Design the end cap that holds one bearing of a reducer's worm and closes the oil space. Positions are in mm from the cap's seat on its shim, inward negative.

- Reducer case: bore 31; four M6 threads at 12 above and below the worm's axis and 20 to either side.
- Combined needle and thrust bearing: outer ring 26 across and 16 long, entering from -32.5; its thrust part, 30 across, bears on the cap's inner end at -32.5.
- Worm: its 17 mm journal ends at -15.5 and turns at 1,750 rpm.
- O-ring 27 x 2.5 against the case bore.
- Machine base 20 below the worm's axis: do not touch it.
- Thrust up to 3.7 kN outward.
- 300 a year.

The worm's thrust comes in at the inner end of a sleeve and leaves through the screws. The room for that sleeve is narrow: between the 26 mm bearing and the 31 mm bore there is a wall of 2.5 mm. Its section is 223 mm², so 3.7 kN presses it with 17 MPa, and the slightly smaller end face with 24 MPa. 6061-T6 takes both.

Spigot and bearing seat are turned from bar in one chucking, so the worm lies true in the case. The blind bore ends at -13.5 mm, 2 mm beyond the worm's journal. The O-ring groove is at -5 mm, over solid metal, and does not weaken the thin wall.

The flange is 60 mm across and 8 mm thick, with four plain 6.6 mm holes. A full circle would reach 10 mm into the base, so it is milled flat 19 mm below the axis, which leaves 1 mm.

CAD program (FreeCAD, mm):

```python
"""Worm cap. Carries the worm's right bearing; z = 0 lies on the shim."""

import FreeCAD as App
import Part
from FreeCAD import Vector

SLIP = 0.03  # off a spigot or shaft that slides in
SHIM = 0.5  # a pack that is chosen in steps of 0.05 to set a pair of bearings; drawn and cut as one leaf
EDGE = 0.5
CLEAR = {4: 4.5, 6: 6.6, 8: 9, 12: 13.5}
WORM_BEARING = (17, 26, 25)  # NKXR 17, needles and thrust rollers; one at each end of the worm
WORM_THRUST = (30, 9, 2.75)  # its thrust part: outside, height, and the shaft washer's thickness
NEEDLE_GRIP = 0.02  # off the seat of a needle bearing
WORM_O_RING = (27, 2.5)
O_GROOVE_W = 3.4
WORM_O_RING_Z = -5
BARREL_X = 74
BARREL_BORE = 31
WORM_SEAT_X = 42
WORM_CAP_D, WORM_CAP_T, WORM_CAP_FLAT = 60, 8, 19
WORM_CAP_SCREWS = [(sx * 12, sy * 20) for sx in (-1, 1) for sy in (-1, 1)]


def turned(*points):
    """Revolves an outline of (radius, z) about z."""
    outline = [Vector(r, 0, z) for r, z in points]
    face = Part.Face(Part.makePolygon(outline + outline[:1]))
    return face.revolve(Vector(0, 0, 0), Vector(0, 0, 1), 360)


def drill(shape, places, d, depth):
    """Holes that go down each place's z."""
    return shape.cut([Part.makeCylinder(d / 2, depth, place, Vector(0, 0, -1)) for place in places])


def o_groove(r, ring, z):
    """Outline points of an O-ring's groove in a spigot, from above."""
    half = O_GROOVE_W / 2
    return [(r, z + half), (ring[0] / 2, z + half), (ring[0] / 2, z - half), (r, z - half)]


def cap_flat(shape):
    """Cuts cap or shim off where it would meet the base."""
    corner = Vector(WORM_CAP_FLAT, -WORM_CAP_D / 2, -WORM_CAP_D / 2)
    return shape.cut(Part.makeBox(WORM_CAP_D, WORM_CAP_D, WORM_CAP_D, corner))


def cap_blank():
    r, rim, seat, nose = (BARREL_BORE - SLIP) / 2, WORM_CAP_D / 2, (WORM_BEARING[1] - NEEDLE_GRIP) / 2, WORM_SEAT_X - BARREL_X - SHIM
    floor = nose + WORM_BEARING[2] - WORM_THRUST[1] + 3
    return turned((0, floor), (seat, floor), (seat, nose + EDGE), (seat + EDGE / 2, nose), (r - EDGE, nose), (r, nose + EDGE), *o_groove(r, WORM_O_RING, WORM_O_RING_Z)[::-1], (r, 0),
                  (rim, 0), (rim, WORM_CAP_T - 1), (rim - 1, WORM_CAP_T), (0, WORM_CAP_T))


cap = cap_flat(cap_blank())
cap = drill(cap, [Vector(x, y, WORM_CAP_T) for x, y in WORM_CAP_SCREWS], CLEAR[6], WORM_CAP_T)

result = cap
Part.show(result)
```
